Job: close the rear of a robot's base and carry its electrical fittings. All positions are in mm from the middle of the opening, seen from outside.

- Base: opening 280 × 112 in a face about 330 × 155, with M6 threads at x = -150, 0, 150 and y = ±65. A gasket lies between.
- Power socket at (-91, 0): body 71 × 81, M4 screws at ±32.5, ±55 from its middle.
- Signal socket at (-21, 0): body 34 × 85, M4 screws at ±16, ±51.5.
- Seven M7 push buttons: x = 47.5 to 122.5 in steps of 15, y alternately 11 and -11; the seventh at (47.5, 35).
- Press-in standoffs: 4.2 mm at (40, ±43) and (130, ±43); 7.1 mm at (85, ±30).
- Battery holder: M4 screws at (19, 13) and (19, 43).
- Earth screw: M8 at (19, -42).

Heavy plugs are pushed in by hand. Dusty hall, 300 a year.

This is a flat plate full of holes, so a laser cuts it from 4 mm S235. At 320 × 148 it overlaps the opening by 20 mm at the sides and 18 mm above and below, which gives the gasket its land.

The thickness comes from the sockets. Their M4 screws go into threads in the plate itself, and 4 mm gives them more than five turns, so no nuts are needed behind. The socket cut-outs, 72 × 82 and 35 × 86, leave 0.5 mm round each body.

The laser also cuts the clearance holes: 7.2 mm for the buttons, 9 mm for the earth screw, 6.6 mm for the panel's screws. The standoff holes are reamed after cutting, because a press fit needs a truer bore. The outline has a 0.4 mm chamfer on both faces, since a fitter pulls the panel out by its edge. It is zinc plated against rust.

The model, in CadQuery:

```python
"""Connector panel."""

import cadquery as cq

EDGE_BREAK = 0.4
CLEAR = {3: 3.4, 4: 4.5, 5: 5.5, 6: 6.6, 8: 9, 10: 11, 12: 13.5, 16: 17.5, 20: 22}
PANEL = (320, 148)
PANEL_THICK = 4
PANEL_SCREWS = [(x, y) for x in (-150, 0, 150) for y in (-65, 65)]
SOCKETS = [(-91, 0), (-21, 0)]
SOCKET_CUTS = [(72, 82), (35, 86)]
SOCKET_SCREWS = [[(x * wide / 2, y * long / 2) for x in (-1, 1) for y in (-1, 1)] for wide, long in ((65, 110), (32, 103))]
EARTH_AT = (19, -42)
BATTERY_AT = (19, 28)
BATTERY_SCREWS = [(0, -15), (0, 15)]
BOARD_AT = (85, 0)
BRAKE_PLUGS = [(15 * k - 37.5, -23) for k in range(6)]
ENABLE_PADS = (BRAKE_PLUGS[0][0], -35)
ENABLE_BUTTON = (BOARD_AT[0] + ENABLE_PADS[0], BOARD_AT[1] - ENABLE_PADS[1])  # a brake opens only while this is held with its own button
BUTTONS = [(BOARD_AT[0] + x, BOARD_AT[1] + 11 * (-1) ** k) for k, (x, _) in enumerate(BRAKE_PLUGS)] + [ENABLE_BUTTON]  # brake release, in two rows so that a gloved finger meets one only
GUARD_SCREWS = [(0, -30), (0, 30)]
GUARD_STANDOFF = (7.1, 16)
BOARD_HOLES = [(x, y) for x in (-45, 45) for y in (-43, 43)]


def shifted(points, at):
    return [(at[0] + x, at[1] + y) for x, y in points]


SOCKET_SCREW_SPOTS = [spot for at, screws in zip(SOCKETS, SOCKET_SCREWS) for spot in shifted(screws, at)]
STANDOFF_SPOTS, GUARD_SPOTS = (shifted(holes, BOARD_AT) for holes in (BOARD_HOLES, GUARD_SCREWS))


def panel_blank():
    blank = (
        cq.Workplane("XY")
        .box(*PANEL, PANEL_THICK, centered=(True, True, False))
        .edges("|Z").fillet(8)
        .faces("|Z").edges().chamfer(EDGE_BREAK)
    )
    for at, size in zip(SOCKETS, SOCKET_CUTS):
        blank = blank.cut(cq.Workplane("XY").center(*at).box(*size, 4 * PANEL_THICK).edges("|Z").fillet(3))
    return blank


def make_connector_panel():
    return (
        panel_blank()
        .faces(">Z").workplane(origin=(0, 0, 0))
        .pushPoints(PANEL_SCREWS).hole(CLEAR[6])
        .pushPoints(BUTTONS).hole(7.2)
        .pushPoints(shifted(BATTERY_SCREWS, BATTERY_AT)).hole(CLEAR[4])
        .pushPoints([EARTH_AT]).hole(CLEAR[8])
        .pushPoints(SOCKET_SCREW_SPOTS).hole(4)
        .pushPoints(STANDOFF_SPOTS).hole(4.2)
        .pushPoints(GUARD_SPOTS).hole(GUARD_STANDOFF[0])
    )


result = make_connector_panel()
```
